The free wheel at one end of a robot's rubber track needs a bearing. It works in soil dust and damp, and is washed now and then.

- The plastic wheel and the aluminium hub behind it share an 11 mm bore, 15.35 mm deep in all, and have nothing else to centre them on each other.
- They turn on the ground shoulder of a fixed steel screw, 8 mm f9.
- Measured from the wheel's outer face, a hardened washer, 17 mm across, lies 16.8 mm inward. A thrust washer, 14 mm across, lies 1.7 mm outward. The bearing runs between the two.
- Load is up to 160 N across the axis, at 90 rpm.
- Grease can be renewed at each washing.
- Quantity: 600 a year.

The load is small: 160 N over 8 x 18.2 mm is 1.1 MPa, and the surface moves at only 0.04 m/s. A ball bearing would need seals against the dust. Solid phosphor bronze with grease is enough, and it survives washing.

I turn it 11.04 mm outside, a light press in the hub. At 16.7 mm long below its flange it passes through wheel and hub together, so it also centres the one on the other. The bore is made 8.05 mm; the press closes it by about 0.02, which leaves at least 0.04 mm of play on the f9 shoulder.

A 13 mm flange, 1.5 mm thick, bears on the thrust washer. The whole bush is 18.2 mm long in a space of 18.5, so it has 0.3 mm of end play and the plastic wheel never rubs on a washer.

The model, in build123d:

```python
"""Bush."""

from functools import cache
from build123d import *

edge_break = 0.3
wheel_bore = 11
bush_flange_d, bush_flange_t = 13, 1.5
bush_d, bush_bore, bush_l = wheel_bore + 0.04, 8.05, 16.7  # the press into the hub closes the bore by 0.02


def turned(*outline):
    """A round piece from its half section, as (radius, z)."""
    with BuildPart() as piece:
        with BuildSketch(Plane.XZ):
            Polygon(*outline, align=None)
        revolve(axis=Axis.Z)
    return piece.part


@cache
def make_bush():
    """Centres the wheel on its hub, and runs on the axle bolt's ground shoulder with 0.04 to 0.09 of play."""
    r, b, f, c = bush_d / 2, bush_bore / 2, bush_flange_d / 2, edge_break
    return turned((b, c - bush_l), (b + c, -bush_l), (r - c, -bush_l), (r, c - bush_l), (r, 0), (f, 0), (f, bush_flange_t), (b + c, bush_flange_t), (b, bush_flange_t - c))


result = make_bush()
```
